Two small servo motors in a robot's forearm each drive a toothed belt, and each needs a mount that lets a fitter tension it. Origin is the motor axis; x runs along the forearm, and the two belts slope 10° and 12° to it.

The motor has a 38 mm square flange with four M3 threads, 6 mm deep, on Ø45 at 45°, and a Ø30 pilot 3 mm high. The casting offers a machined pad in the plane of the motor's flange, from 21 to 42 mm below the axis. At x = −21 a step rises from that pad. The pad's threads will follow your pattern.

Adjustment of ±1 mm is enough. Belt pull is about 100 N. The room is closed and dry. Annual need: 2,000.

Flange and pad lie in one plane, so a single flat plate can lap over both. I laser cut it from 3 mm S235: it is as thick as the pilot is high, and the M3 × 8 screws still get 5 mm of thread in the motor.

The plate is 40 mm wide and 59.5 mm high. Its half width of 20 mm leaves the wanted 1 mm before the step. A 30.3 mm hole takes the pilot, with four 3.4 mm holes round it.

Two slots, 7.5 × 4.5 mm, lie 32 mm below the axis and 22 mm apart. They point along the forearm and give an M4 screw 3.5 mm of travel; the belts' slope of up to 12° costs only 2% of the adjustment. Being side by side across the pad, they also keep the motor from turning askew under the pull.

It is tumbled and zinc plated; in a closed room it needs no paint, which would creep under the clamped faces.

The model, in build123d:

```python
"""Motor plate."""

from collections import namedtuple
from functools import cache
from math import atan2, copysign, cos, radians, sin, tan
from build123d import *

CENTRE = ((0, 0),)
CLEARANCE = {3: 3.4, 4: 4.5, 5: 5.5, 6: 6.6, 8: 9, 10: 11, 16: 18}
Screws = namedtuple("Screws", "d length axis head joint at standard", defaults=("ISO4762",))


def circle_of(pcd, count, first=0, about=(0, 0), without=()):
    turns = [radians(first + 360 * k / count) for k in range(count) if k not in without]
    return tuple((about[0] + pcd / 2 * cos(t), about[1] + pcd / 2 * sin(t)) for t in turns)


def grid(us, vs):
    return tuple((u, v) for u in us for v in vs)


def rect(u0, v0, u1, v1, r=0):
    return ((u0, v0, r), (u1, v0, r), (u1, v1, r), (u0, v1, r))


def outline(corners, inset=0):
    """A sketch through (u, v, corner radius), drawn in all round by inset."""
    spots = [Vector(c[0], c[1]) for c in corners]
    hand = copysign(1, sum(a.cross(b).Z for a, b in zip(spots, spots[1:] + spots[:1])))
    bends = []
    for k, (p, corner) in enumerate(zip(spots, corners)):
        a, b = (p - spots[k - 1]).normalized(), (spots[(k + 1) % len(spots)] - p).normalized()
        turn = atan2(a.cross(b).Z, a.dot(b))
        p += Vector(-a.Y - b.Y, a.X + b.X) * (hand * inset / (1 + a.dot(b)))
        r = max(corner[2] - inset * copysign(1, turn * hand), 1) if len(corner) > 2 and corner[2] else 0
        run = r * tan(abs(turn) / 2)
        bends.append((p - a * run, p + (b - a).normalized() * (r / cos(turn / 2) - r), p + b * run) if r else (p,))
    edges = []
    for k, bend in enumerate(bends):
        following = (k + 1) % len(bends)
        if (bends[following][0] - bend[-1]).dot(spots[following] - spots[k]) <= 0:
            raise ValueError(f"the radii at {corners[k]} and {corners[following]} run into each other")
        edges += [Edge.make_three_point_arc(*bend)] if len(bend) > 1 else []
        edges.append(Edge.make_line(bend[-1], bends[following][0]))
    return Face(Wire(edges))


def blank(corners, *holes):
    """A sheet's outline with holes, each (diameter, places)."""
    with BuildSketch() as flat:
        add(outline(corners))
        for d, places in holes:
            with Locations(*places):
                Circle(d / 2, mode=Mode.SUBTRACT)
    return flat.sketch.face()


def plate(flat, thickness):
    with BuildPart() as sheet:
        extrude(flat, thickness, dir=(0, 0, 1))
    return sheet.part


Servo = namedtuple("Servo", "side flange pilot pcd hole shaft reach stator brake length cap")
SMALL_SERVO = Servo(38, 6, 30, 45, 3, 8, 23, 50, 74, 92, 30)  # 100 W


def servo_holes(servo, about=(0, 0)):
    return circle_of(servo.pcd, 4, 45, about)


MOTOR_PLATE_T = 3
SMALL_MOTOR_SCREWS = Screws(3, 8, "Z", MOTOR_PLATE_T, 0, servo_holes(SMALL_SERVO), "ISO7380")


def slotted(flat, places, angle):
    """Slots for M4 screws, in which a motor slides to tension its belt."""
    with BuildSketch() as slots:
        add(flat)
        with Locations(*places):
            SlotOverall(7.5, CLEARANCE[4], angle, mode=Mode.SUBTRACT)
    return slots.sketch.face()


MOTOR_PLATE_SLOTS = grid((-11, 11), (-32,))


def motor_plate_flat():
    return slotted(blank(rect(-20, -40, 20, 19.5, 3), (SMALL_SERVO.pilot + 0.3, CENTRE), (CLEARANCE[3], SMALL_MOTOR_SCREWS.at)), MOTOR_PLATE_SLOTS, 0)


@cache
def make_motor_plate():
    return plate(motor_plate_flat(), MOTOR_PLATE_T)


result = make_motor_plate()
```
